- What it does: frames the red and green signal lamps on the painted outside of a cleanroom booth.
- Datum: midpoint between the two lamp windows.
- Cabinet wall: flat, 1.2 mm thick, with two windows 23 wide x 15 high, centred at x = ±28.
- A black lamp holder sits behind the wall. Its two raised pads, 21.8 x 13.8, come through the windows and end 2.4 mm in front of the wall's inner face. They should finish flush.
- No load beyond wiping with 70% isopropanol.
- No fixings may show.
- Quantity: 600 a year.

Flush pads decide the thickness: 2.4 mm less the 1.2 mm wall leaves 1.2 mm. The plate is laser cut from 304, which isopropanol doesn't harm, then tumbled and mirror polished so that it stands out from the paint.

Its two windows repeat the wall's, 23 x 15 at ±28, so the pads pass through both with 0.6 mm of room on each side.

The outline is 146 x 52. That leaves 33.5 mm of metal beyond the windows at each end and 18.5 mm above and below, about 69 cm² for adhesive, so no screw is needed. The outer corners have a 4 mm radius, because a square corner would catch the wiping cloth.

The model, in FreeCAD:

```python
"""Sign plate."""

import FreeCAD as App
import Part
from FreeCAD import Vector

SHEET = 1.2  # thickness of this plate, the same as the cabinet wall's
PLATE = 3  # reach of the window cutters to each side of z = 0, more than the plate's thickness
SIGN_W = 146
SIGN_H = 52
SIGN_R = 4
SIGN_WINDOW, SIGN_WINDOW_X = (23, 15), 28


def windows(points, w, h, r=3, depth=PLATE):
    """Oblong cut-outs, reaching depth to both sides of the plane."""
    oblong = blank(w, h, 2 * depth, r)
    return [oblong.translated(Vector(x, y, -depth)) for x, y in points]


def blank(w, h, t=SHEET, r=1.5):
    box = Part.makeBox(w, h, t, Vector(-w / 2, -h / 2, 0))
    corners = [e for e in box.Edges if abs(e.CenterOfMass.z - t / 2) < 1e-6]
    return box.makeFillet(r, corners)


SIGN_WINDOWS = [(-SIGN_WINDOW_X, 0), (SIGN_WINDOW_X, 0)]

plate = blank(SIGN_W, SIGN_H, r=SIGN_R)
plate = plate.cut(windows(SIGN_WINDOWS, *SIGN_WINDOW, r=1))

result = plate
Part.show(result)
```
